This is the last gear and output shaft of a servo. Heights are along its axis, from the lower end of the driving pinion.

- Pinion: 10 teeth, module 0.5, shifted +0.4, 11 mm away, teeth from 0 to 4.4. Above them, on the same axis, turns a 14.8 mm wheel.
- Ratio: 3.4.
- Lower bearing: outside diameter 10 mm, top face at 1.7; its outer ring turns with the gear.
- Upper bearing: 6 mm bore, 7.2 to 9.7; its inner ring turns with the gear.
- Sensor coupler: hexagon, 5.03 mm across flats, 1.9 to 4.1, entering from below.
- Horn: 25-tooth spline, 5.9 mm across, 11.4 to 15.3, with an M3 screw.

The gear must lift out by hand. Stall is 1.52 N m either way, with 76 N sideways at the spline's middle. It is greased. There's no die to form the spline. Make 50,000 a year.

Bearing seats, teeth and spline must share one axis, so I make it in one piece, turned from C360 brass in two chuckings and then hobbed. The ratio gives 34 teeth, shifted -0.4 to keep the 11 mm centres. The face is 4.1 mm, which passes 0.3 mm under the neighbouring wheel. That wheel also comes within 3.6 mm of the axis, so the hub is 6.8 mm across.

A 10.01 mm recess drops over the lower bearing and a 5.99 mm journal enters the upper one. Both slide, so the gear lifts out. The hexagon socket is broached from a 5.1 mm bore that runs deeper, to leave room for chips.

The spline's grooves are milled one by one. A 5.1 mm neck below them, smaller than their roots, lets the cutter run out. With the M3 hole inside it, the neck is the shaft's weakest section: 66 MPa in torsion and 17 in bending, against a yield near 310.

The teeth are weaker still. Stall puts 179 N on them, 8.5 mm from the axis. Over a 4.1 mm face at module 0.5 that is 87 MPa; times a form factor of 2.2 (ISO 6336), their roots carry 190 MPa, and about 300 with the notch. That is only just under the yield, so the stall torque must not rise.

The part in CadQuery (millimetres):

```python
"""Output gear. Its underside, at z = 29.6, is the brief's height 0."""

import math
import cadquery as cq

EDGE_R, LEAD_IN = 0.2, 0.3
ROOM = 0.3
SHIFT_10 = 0.4
PRESSURE_ANGLE = 20
BACKLASH = 0.015


class Gear:
    def __init__(self, module, teeth, shift, trim=0, backlash=BACKLASH):
        self.module, self.teeth, self.shift, self.trim, self.backlash = module, teeth, shift, trim, backlash


OUTPUT_WHEEL = Gear(0.5, 34, -SHIFT_10, 0.15)
OUTPUT_FACE = 4.1
FIRST_PINION_L = 2.8
END_FLOAT = 0.2
ROOT_BLEND = 0.35
SPLINE_TEETH, SPLINE_D, SPLINE_ROOT, SPLINE_VEE = 25, 5.9, 5.3, 90
SPLINE_Z, SPLINE_L, SPLINE_CHAMFER, NECK_D, NECK_L = 44.9, 3.9, 0.45, 5.1, 0.6
HORN_THREAD = 3
HORN_SINK = 4.2
THREAD_L, TAP_DRILL, DRILLED_L = 5, 2.5, 7
HUB_D, SOCKET_AF, SOCKET_PILOT = 6.8, 5, 5.1  # the hexagon socket takes the potentiometer's coupler
COUPLER_H = 2.2
BEARING_D = 10
BEARING_W = 2.5
RACE_T = 0.5
UPPER_BEARING_Z, LOWER_BEARING_Z, JOURNAL_D, RECESS_D, RELIEF = 36.8, 28.8, 5.99, 10.01, 0.2
DECK_Z = 26.5


def polar(radius, angle):
    return radius * math.cos(math.radians(angle)), radius * math.sin(math.radians(angle))


def tip_d(gear):
    return gear.module * (gear.teeth + 2 + 2 * gear.shift - 2 * gear.trim)


def root_d(gear):
    return gear.module * (gear.teeth - 2.5 + 2 * gear.shift)


FIRST_Z = DECK_Z + ROOM
OUTPUT_Z = FIRST_Z + FIRST_PINION_L  # level with the driving pinion's lower end
RECESS_Z = LOWER_BEARING_Z + BEARING_W
HUB_TOP, COUPLER_Z = UPPER_BEARING_Z - END_FLOAT / 2, RECESS_Z + RELIEF
SPLINE_FOOT = SPLINE_Z - SPLINE_L


def toothed(gear):
    """Involute teeth, the first on +x. Each flank is the arc through three points of its involute, blended into the root."""
    alpha = math.radians(PRESSURE_ANGLE)
    pitch_r, tip_r, root_r = gear.module * gear.teeth / 2, tip_d(gear) / 2, root_d(gear) / 2
    base_r, step = pitch_r * math.cos(alpha), 360 / gear.teeth
    thickness = gear.module * (math.pi / 2 + 2 * gear.shift * math.tan(alpha)) - gear.backlash

    def at(radius, angle):
        return cq.Vector(*polar(radius, angle))

    def on_flank(r, side):
        roll = math.acos(min(base_r / r, 1))
        return at(r, side * math.degrees(thickness / (2 * pitch_r) + math.tan(alpha) - alpha - math.tan(roll) + roll))

    blend = ROOT_BLEND * gear.module
    start, foot = max(base_r, root_r + blend), on_flank(root_r + blend, 1)
    heel = math.degrees(math.atan2(foot.y, foot.x) + blend / root_r)
    tooth = []
    for side in (-1, 1):
        tooth.append(cq.Edge.makeThreePointArc(*(on_flank(r, side) for r in (start, (start + tip_r) / 2, tip_r))))
        if start > root_r + blend:
            tooth.append(cq.Edge.makeLine(on_flank(root_r + blend, side), on_flank(start, side)))
        tooth.append(cq.Edge.makeTangentArc(at(root_r, side * heel), at(1, side * (heel - 90)), on_flank(root_r + blend, side)))
    tooth.append(cq.Edge.makeThreePointArc(on_flank(tip_r, -1), at(tip_r, 0), on_flank(tip_r, 1)))
    tooth.append(cq.Edge.makeThreePointArc(at(root_r, heel), at(root_r, step / 2), at(root_r, step - heel)))
    return cq.Wire.assembleEdges(
        [edge.rotate(cq.Vector(0, 0, 0), cq.Vector(0, 0, 1), k * step) for k in range(gear.teeth) for edge in tooth]
    )


def output_outline():
    """The output gear as turned: (radius, height) from the wheel's underside up to the spline's top."""
    journal, spline = JOURNAL_D / 2, SPLINE_D / 2
    neck = SPLINE_FOOT - NECK_L
    return [(HUB_D / 2, OUTPUT_Z), (HUB_D / 2, HUB_TOP), (journal, HUB_TOP),
            (journal, neck - EDGE_R), (journal - EDGE_R, neck), (NECK_D / 2, neck), (NECK_D / 2, SPLINE_FOOT), (spline, SPLINE_FOOT),
            (spline, SPLINE_Z - SPLINE_CHAMFER), (spline - SPLINE_CHAMFER, SPLINE_Z)]


groove = 0.75 * (SPLINE_D - SPLINE_ROOT)
gear = (
    cq.Workplane("XZ")
    .polyline([(0, OUTPUT_Z), *output_outline(), (0, SPLINE_Z)])
    .close()
    .revolve(360, (0, 0, 0), (0, 1, 0))
)
grooves = (
    cq.Sketch()
    .parray(SPLINE_ROOT / 2, 0, 360, SPLINE_TEETH)
    .polygon([(0, 0), polar(groove, -SPLINE_VEE / 2), polar(groove, SPLINE_VEE / 2), (0, 0)])
)
gear = gear.cut(cq.Workplane("XY", origin=(0, 0, SPLINE_FOOT)).placeSketch(grooves).extrude(SPLINE_L))
teeth = cq.Workplane("XY").newObject([toothed(OUTPUT_WHEEL)]).toPending().extrude(OUTPUT_FACE)
gear = gear.union(teeth.translate((0, 0, OUTPUT_Z)))

# Countersunk M3 hole for the horn screw
sink, point = (HORN_SINK - HORN_THREAD) / 2, TAP_DRILL / 2 / math.tan(math.radians(59))
gear = gear.cut(
    cq.Workplane("XZ", origin=(0, 0, SPLINE_Z))
    .polyline([(0, 0), (0, -DRILLED_L - point), (TAP_DRILL / 2, -DRILLED_L), (TAP_DRILL / 2, -THREAD_L), (HORN_THREAD / 2, -THREAD_L),
               (HORN_THREAD / 2, -sink), (HORN_SINK / 2, 0)])
    .close()
    .revolve(360, (0, 0, 0), (0, 1, 0))
)

# Seat of the lower bearing, and the coupler's socket with room for the broach's chips beyond it
seat, relief = RECESS_D / 2, BEARING_D / 2 - RACE_T
gear = gear.cut(
    cq.Workplane("XZ")
    .polyline([(0, OUTPUT_Z), (seat + LEAD_IN, OUTPUT_Z), (seat, OUTPUT_Z + LEAD_IN), (seat, RECESS_Z),
               (relief, RECESS_Z), (relief, COUPLER_Z), (0, COUPLER_Z)])
    .close()
    .revolve(360, (0, 0, 0), (0, 1, 0))
)
r, depth = SOCKET_PILOT / 2, COUPLER_H + ROOM
gear = gear.cut(
    cq.Workplane("XZ", origin=(0, 0, COUPLER_Z))
    .polyline([(0, 0), (r + LEAD_IN, 0), (r, LEAD_IN), (r, depth), (0, depth + r / math.tan(math.radians(70)))])
    .close()
    .revolve(360, (0, 0, 0), (0, 1, 0))
)
gear = gear.cut(
    cq.Workplane("XY", origin=(0, 0, COUPLER_Z))
    .polygon(6, SOCKET_AF / math.cos(math.radians(30)))
    .extrude(COUPLER_H)
)

result = gear
```
